The first gear of a toy car's wheel drive sits on a small motor's knurled 2 mm shaft, which sticks out 9.5 mm from the motor's face, and must turn a 30-tooth acetal gear three times slower at a centre distance of 10 mm. That gear has module 0.5, a pressure angle of 20° and a profile shift of −0.35, and its teeth lie 5 to 8 mm from the motor's face; a housing wall fills the first 3 mm. The motor runs at 9,600 rpm and stalls at 3.5 mN m, the drive is greased, it should be quiet indoors, and 200,000 pinions are needed a year.

A ratio of 3:1 at 10 mm centres means ten teeth of module 0.5. So few teeth would be badly undercut at the root, so they take a shift of +0.35, which matches the partner's −0.35 and keeps the standard centre distance.

The load is small: 3.5 mN m at 2.5 mm radius is 1.4 N on a tooth, or about 3 MPa over the 3 mm of contact. Moulded acetal carries that, runs quietly and needs no machining.

The pinion is 5 mm long, from 4 to 9 mm off the motor's face. That overlaps the partner by 1 mm on each side, so the press depth need not be exact, and it ends short of the shaft's tip. There is no hub. The 1.95 mm bore grips the knurl over the whole length, with about 1.1 mm of plastic left under the tooth roots. It draws straight along its axis, with a pin gate on the end face clear of the teeth.

The model, in FreeCAD:

```python
"""Motor pinion, about x. The motor's face lies at x = 29, and its shaft points along +x."""

import math
import FreeCAD as App
import Part
from FreeCAD import Vector

SHAFT_GRIP = 1.95


def polar(x, radius, angle):
    return Vector(x, radius * math.cos(math.radians(angle)), radius * math.sin(math.radians(angle)))


PINION_SHIFT, PRESSURE_ANGLE, BACKLASH = 0.35, 20.0, 0.24  # backlash in modules
WHEEL_MODULE, WHEEL_STAGES = 0.5, [(10, 30), (10, 30), (12, 32)]


def teeth(module, count, x0, x1, shift=0.0):
    """An involute spur gear about x, with a tooth along +y."""
    alpha, pitch = math.radians(PRESSURE_ANGLE), module * count / 2
    base, root, tip = pitch * math.cos(alpha), pitch - module * (1.25 - shift), pitch + module * (1 + shift) - 0.12 * module * (shift > 0)

    def half(radius):
        roll = math.acos(min(base / radius, 1))
        return math.degrees((math.pi / 2 + 2 * shift * math.tan(alpha) - BACKLASH / 2) / count + math.tan(alpha) - alpha - math.tan(roll) + roll)

    start, edges = max(root, base), []
    flank = [(r, half(r)) for r in (start, (start + tip) / 2, tip)]
    for k in range(count):
        up, down = [[polar(x0, r, 360 * k / count + side * t) for r, t in flank] for side in (-1, 1)]
        feet = [polar(x0, root, 360 * j / count + side * flank[0][1]) for j, side in ((k, -1), (k, 1), (k + 1, -1))]
        if root < base:
            edges.append(Part.LineSegment(feet[0], up[0]).toShape())
        edges.append(Part.Arc(*up).toShape())
        edges.append(Part.LineSegment(up[2], down[2]).toShape())
        edges.append(Part.Arc(*down[::-1]).toShape())
        if root < base:
            edges.append(Part.LineSegment(down[0], feet[1]).toShape())
        edges.append(Part.LineSegment(feet[1], feet[2]).toShape())
    return Part.Face(Part.Wire(edges)).extrude(Vector(x1 - x0, 0, 0))


hole = SHAFT_GRIP
land = (32, 39)

wheel = teeth(WHEEL_MODULE, WHEEL_STAGES[0][0], 33, 38, PINION_SHIFT)
bore = Part.makeCylinder(hole / 2, land[1] - land[0], Vector(land[0], 0, 0), Vector(1, 0, 0))

result = wheel.cut(bore)
Part.show(result)
```
